The cloth seat of a deck chair is anchored at its front edge by a loose bar inside a sewn sleeve. The cloth comes out of a slot between two fixed cross bars, and the loose bar must stop it from being pulled back through.

- Slot: 16 mm wide, between bars 40 mm wide and 20 mm thick with 4 mm edge radii.
- The side rails' inner faces are 446 mm apart. Their edges stand 10 mm beyond the face of the cross bars on which the sleeve lies.
- Cloth: 412 mm wide, up to 1.3 mm thick at its bound edges.
- Pull: up to about 1,200 N along the width, ignoring friction.
- It must not work out sideways in use, yet the owner must be able to remove it by hand, without tools, to wash the cloth.
- Exposed to rain; the cloth must not chafe on it.
- One a chair, 2,000 a year.

Strength is not the problem here, since the cross bars back this part along its whole length. It only has to be too big for the slot. A section of 32 × 20 mm overlaps each cross bar by 8 mm when it lies flat. If it turns on edge in a slack sleeve, its 20 mm side still cannot enter the 16 mm slot.

The side rails hold it endways, so it needs no pin or screw. At 444.5 mm long it has 1.5 mm of play between them. Pulled up against the cross bars, its ends sit almost 9 mm deep between the rails. To take it out, the owner slackens the cloth, pulls the sleeve clear of the rails' edges and slides the batten out.

I make it of beech, planed and sawn to length with no other cut, and varnished against rain. The long edges are rounded 3 mm, because the cloth turns round all four of them.

The part in CadQuery (millimetres):

```python
"""Batten."""

import cadquery as cq

RAIL_T = 22
WIDTH, FRAME_GAP = 590, 3
PROP_SPAN = WIDTH - 2 * RAIL_T
BACK_SPAN = PROP_SPAN - 2 * (RAIL_T + FRAME_GAP)
SEAT_SPAN = BACK_SPAN - 2 * (RAIL_T + FRAME_GAP)
BATTEN_W, BATTEN_T, BATTEN_R, BATTEN_PLAY = 32, 20, 3, 1.5
BATTEN_L = SEAT_SPAN - BATTEN_PLAY

result = (
    cq.Workplane("XY")
    .box(BATTEN_W, BATTEN_T, BATTEN_L)
    .edges("|Z")
    .fillet(BATTEN_R)
)
```
